A thin plastic tray hangs under the boat's roof and must seal all round. Its rim is too soft to be held by screws alone, so we need a part that presses it up evenly. 20 a year.

The rim is 270 x 304 mm with 36 mm corners. Coming in from its edge, it is flat for 14.7 mm before the radius into the tray's wall. M4 x 16 screws come down through the 5 mm roof and through steel spacers, 5 mm long, that set the seal. From the rim's centre they lie at (±128, ±37), (±128, ±110), (0, ±145) and (±80, ±145).

The sponge pushes back with about 1 N per mm of length. Nothing can be held from below while the screws are driven. Spray reaches it. The deburring drum takes nothing over 250 mm.

Nobody can hold a nut from below, so the part carries the threads itself: one closed frame, laser cut from 4 mm 5052 and tapped M4 in fourteen places. Roof, spacer and frame add up to 14 mm, so a 16 mm screw fills the thread.

It follows the rim's outline and is 14.5 mm wide, just short of the tray's radius, so it lies flat. The holes sit 7 mm in from the edge, close to the middle of the band.

The widest gap between screws is 80 mm. With 1 N per mm on it the 4 mm band bows only about 0.02 mm, which the sponge does not notice. It draws up against the spacers, so they and not the fitter's hand set the squeeze.

The frame is too long for the drum, so its cut edges are broken by milling on both faces before it is anodised.

The model, in CadQuery:

```python
"""Box frame. Tapped M4, and drawn up against the limiters; it presses the flange on its gasket. Its edges are broken on both faces."""

import cadquery as cq

SIDES = (1, -1)
SHEET = 4
BOX_W = 230
BOX_L = 264
BOX_CORNER = 16
BOX_FLANGE = 20
FRAME_W = 14.5
BOX_SCREW_EDGE = 7
BOX_SCREWS = [(i * (BOX_W / 2 + BOX_FLANGE - BOX_SCREW_EDGE), y) for i in SIDES for y in (-110, -37, 37, 110)] + [(x, j * (BOX_L / 2 + BOX_FLANGE - BOX_SCREW_EDGE)) for j in SIDES for x in (-80, 0, 80)]


def box_flange(width, holes):
    """A band of that width inside the flange's edge, with the screws' holes."""
    w, l, r = BOX_W + 2 * BOX_FLANGE, BOX_L + 2 * BOX_FLANGE, BOX_CORNER + BOX_FLANGE
    opening = (
        cq.Workplane("XY")
        .rect(w - 2 * width, l - 2 * width)
        .extrude(SHEET)
        .edges("|Z")
        .fillet(r - width)
    )
    screws = cq.Workplane("XY").pushPoints(BOX_SCREWS).circle(holes / 2).extrude(SHEET)
    return (
        cq.Workplane("XY")
        .rect(w, l)
        .extrude(SHEET)
        .edges("|Z")
        .fillet(r)
        .cut(opening)
        .cut(screws)
    )


result = box_flange(FRAME_W, 4)
```
